This tube carries a model boat's 4 mm propeller shaft through the hull below the waterline and keeps the lake out, 40,000 times a year. Its datum is the floor of a shallow recess, 15 mm across, in the outside of the hull's wall; the wall behind it is 1.8 mm thick with a 12.1 mm hole, and a second wall with a 10.1 mm hole stands 14.5 mm in, with sealant between the two. The tube must end 18 mm inside, against a flanged bronze bush (8 mm across, body 6.5 mm long), and 28 mm outside, where a nylon washer 12 mm across brings up to 1.7 N of thrust; it also houses a plain 8 x 8 mm bush, two lip seals 8 mm across and 2 mm thick, and grease.

Bushes and seals share one axis, so one turned piece should locate them all. C360 brass machines easily and stands fresh water.

The order from inside is flanged bush, seal, grease, plain bush, seal. Both bushes then run on the dry side of the outer seal. The 8 mm seats are 8.7 mm deep inboard and 10.2 mm outboard, each a bush plus 2.2 mm for its seal. Between them the bore narrows to 6.5 mm, which gives the seats their shoulders and leaves room for 0.5 ml of grease round the shaft.

Outside, the tube is 10 mm where it sits in the second wall and 12 mm from 3 mm inside the datum outward, which fills the hole in the hull's wall. The thicker end has 2 mm of wall round the outer seat and a ring 1.4 mm wide that carries the thrust washer.

A flange 14 mm across and 1.5 mm thick sets the depth while the tube is bonded, and takes ahead thrust into the hull's wall.

The model, in CadQuery:

```python
"""Stern tube. From the inboard end: flanged bush, seal, grease, bush, seal. Both bushes run inside the outer seal.

z = 0 is the inboard end and z runs outward; the datum, the floor of the hull's recess, is z = 18.
TUBE_X and TUBE_SEAT_X are the places of these two along the boat; only their difference counts here.
"""

import cadquery as cq

TUBE_X, TUBE_L, TUBE_D, TUBE_AFT_D, TUBE_BORE = 402, 46, 10, 12, 6.5
TUBE_SEAT_X, TUBE_FLANGE_D, TUBE_FLANGE_T, TUBE_SPIGOT_L = 420, 14, 1.5, 3
BUSH_D = 8
BUSH_L = 8
BUSH_FLANGE = 1.5
SEAL_ROOM = 2.2
INNER_SEAT, OUTER_SEAT = BUSH_L - BUSH_FLANGE + SEAL_ROOM, BUSH_L + SEAL_ROOM  # each holds a bush and a seal, with the grease between them


def turned(*profile):
    """A solid of revolution about z from (radius, z) corners."""
    return cq.Workplane("XZ").polyline(profile).close().revolve(360, (0, 0), (0, 1))


r, aft, b, flange, seat = TUBE_D / 2, TUBE_AFT_D / 2, BUSH_D / 2, TUBE_FLANGE_D / 2, TUBE_SEAT_X - TUBE_X
outside = [(r - 0.3, 0), (r, 0.3), (r, seat - TUBE_SPIGOT_L), (aft - 0.3, seat - TUBE_SPIGOT_L), (aft, seat - TUBE_SPIGOT_L + 0.3), (aft, seat), (flange, seat),
           (flange, seat + TUBE_FLANGE_T), (aft, seat + TUBE_FLANGE_T), (aft, TUBE_L - 0.3), (aft - 0.3, TUBE_L)]
inside = [(b + 0.3, TUBE_L), (b, TUBE_L - 0.3), (b, TUBE_L - OUTER_SEAT), (TUBE_BORE / 2, TUBE_L - OUTER_SEAT), (TUBE_BORE / 2, INNER_SEAT), (b, INNER_SEAT), (b, 0.3), (b + 0.3, 0)]

result = turned(*outside, *inside)
```
